- The surface that the hand squeezes on each handle of small pliers: soft, dark and matte.
- It covers a soft red TPE sleeve of full oval section. Datum: pivot at origin, handle toward −X, mm. Sleeve as x/middle y/width/thickness: −28.2/−8.1/10.2/8.6, −36/−12/9.8/8.6, −44/−15.7/9.2/8.4, −52/−18.6/8.8/8.2, −60/−20/8.2/8.2, −68/−20/7.8/8, −75/−19.1/7.6/7.8, −79.5/−18.3/7.2/7.4, −82.3/−17.8/6/6, −84.2/−17.5/3.6/3.6, −85.2/−17.4/1.4/1.4.
- Ahead of x = −28.2 the sleeve is a red band, 11.4 × 10, that must stay uncovered.
- Closed, the other handle mirrors this one about y = 0; they may not touch. Open, each swings out 12.5°, and the pair may span 90.
- Nothing may reach beyond x = −100.
- Squeeze: up to 200 N, for hours of light work.
- Yearly need: 400,000.

A soft layer over a soft sleeve needs no glue if both are the same kind of plastic. This one is TPE too, moulded as a second shot straight onto the sleeve, so the two fuse.

The wall is about 1.2 to 1.4 mm round each section, even enough to fill and cool alike, and thickens to 2.1 mm at the tail. The section is a full oval, which spreads the squeeze over the fingers, with 1° of draft from the mould's parting plane. It narrows from 12.6 × 11 mm at the front to 10 × 10.2 mm at x = −80, then closes in a rounded end at x = −87.3.

At the front it stops at the band and stands 0.5 to 0.6 mm proud of it, with a 0.4 mm rounded edge. Closed, that end stays about 2 mm from the middle plane, so the two outer layers clear each other by about 4 mm. Open, the pair spans 80 mm.

The model, in FreeCAD:

```python
"""Outer grip. A soft, matte layer over the inner grip, up to the step of its band."""

import FreeCAD as App
import Part
from FreeCAD import Vector
from math import radians, tan

STEP_X = -28.2
GRIP_R = 0.4
GRIP_T = 11
GRIP_FULLNESS = 3  # of the oval section; 1/3 is an ellipse
GRIP_DRAFT = 1
GRIP = [(STEP_X, -8.1, 12.6, GRIP_T), (-36, -12, 12.4, GRIP_T), (-44, -15.7, 12, GRIP_T), (-52, -18.6, 11.6, GRIP_T),
        (-60, -20, 11, GRIP_T), (-68, -20, 10.6, 10.8), (-75, -19.1, 10.4, 10.6), (-80, -18.2, 10, 10.2),
        (-83.3, -17.7, 8.2, 8.4), (-86, -17.4, 4.8, 4.8), (-87.3, -17.3, 1.5, 1.5)]
CORE = [(STEP_X, -8.1, 10.2, 8.6), (-36, -12, 9.8, 8.6), (-44, -15.7, 9.2, 8.4), (-52, -18.6, 8.8, 8.2),
        (-60, -20, 8.2, 8.2), (-68, -20, 7.8, 8), (-75, -19.1, 7.6, 7.8), (-79.5, -18.3, 7.2, 7.4),
        (-82.3, -17.8, 6, 6), (-84.2, -17.5, 3.6, 3.6), (-85.2, -17.4, 1.4, 1.4)]  # under the outer grip
ARCH_STEPS = 24  # spline spans along the arch of a section
SKIRT_WIDTH = 2.083  # of the loft's skirt below the arch, per foot; it sets the spacing of the sections in the loft
SKIRT_DEPTH = 1.715  # per peak


def arch_point(t, y, foot, shoulder, peak):
    """Point at t (0 to 1) on the weighted cubic arch of a section."""
    a, b = (1 - t) ** 3, 3 * GRIP_FULLNESS * t * (1 - t) ** 2
    c, d = 3 * GRIP_FULLNESS * t ** 2 * (1 - t), t ** 3
    total = a + b + c + d
    return y + (foot * (d - a) + shoulder * (c - b)) / total, peak * (b + c) / total


def arch_spline(points, params, start, end):
    """Cubic spline through evenly timed points, with the full end derivatives start and end."""
    second = points[0] + start * (params[1] / 3)
    second_last = points[-1] - end * (params[1] / 3)

    # Tridiagonal system for the inner poles
    inner = [p * 6 for p in points[1:-1]]
    inner[0] = inner[0] - second * 1.5
    inner[-1] = inner[-1] - second_last * 1.5
    diagonal = [3.5] + [4.0] * (len(inner) - 2) + [3.5]
    for i in range(1, len(inner)):
        factor = 1 / diagonal[i - 1]
        diagonal[i] -= factor
        inner[i] = inner[i] - inner[i - 1] * factor
    inner[-1] = inner[-1] * (1 / diagonal[-1])
    for i in range(len(inner) - 2, -1, -1):
        inner[i] = (inner[i] - inner[i + 1]) * (1 / diagonal[i])

    poles = [points[0], second] + inner + [second_last, points[-1]]
    mults = [4] + [1] * (len(params) - 2) + [4]
    curve = Part.BSplineCurve()
    curve.buildFromPolesMultsKnots(poles, mults, params, False, 3)
    return curve


def oval_body(rows, mouth_r=0):
    """Upper half of a smooth body of full oval sections."""
    params = [i / ARCH_STEPS for i in range(ARCH_STEPS + 1)]
    sections = []
    for x, y, width, thick in rows:
        peak = thick / 2 * (1 + 1 / (3 * GRIP_FULLNESS))
        foot, shoulder = width / 2, width / 2 - peak * tan(radians(GRIP_DRAFT))
        rise = 3 * GRIP_FULLNESS * peak
        lean = 3 * GRIP_FULLNESS * (foot - shoulder)
        points = [Vector(x, *arch_point(t, y, foot, shoulder, peak)) for t in params]
        spline = arch_spline(points, params, Vector(0, lean, rise), Vector(0, lean, -rise))
        skirt = [
            points[-1],
            Vector(x, y + SKIRT_WIDTH * foot, -SKIRT_DEPTH * peak),
            Vector(x, y - SKIRT_WIDTH * foot, -SKIRT_DEPTH * peak),
            points[0],
        ]
        lines = [Part.makeLine(p, q) for p, q in zip(skirt, skirt[1:])]
        sections.append(Part.Wire([spline.toShape()] + lines))

    # The arched face, closed by a flat bottom and two flat ends
    loft = Part.makeLoft(sections, True, False, False, 8)
    arch = max(loft.Faces, key=lambda f: f.CenterOfMass.z)
    tip, side_a, side_b, mouth = sorted(arch.Edges, key=lambda e: e.CenterOfMass.x)
    faces = [arch]
    lines = []
    for (x, y, width, _), edge in ((rows[0], mouth), (rows[-1], tip)):
        line = Part.makeLine(Vector(x, y - width / 2, 0), Vector(x, y + width / 2, 0))
        faces.append(Part.Face(Part.Wire([edge, line])))
        lines.append(line)
    # in order around the bottom: side, mouth, side, tip
    faces.append(Part.Face(Part.Wire([side_a, lines[0], side_b, lines[1]])))

    skin = Part.makeCompound(faces)
    skin.sewShape()
    body = Part.makeSolid(skin.Shells[0])
    if mouth_r:
        mouth_face = max(body.Faces, key=lambda f: f.CenterOfMass.x)
        rim = max(mouth_face.Edges, key=lambda e: e.CenterOfMass.z)
        body = body.makeFillet(mouth_r, [rim])
    return body


grip = oval_body(GRIP, GRIP_R).cut(oval_body(CORE))

result = grip.fuse(grip.mirror(Vector(0, 0, 0), Vector(0, 0, 1))).removeSplitter()
Part.show(result)
```
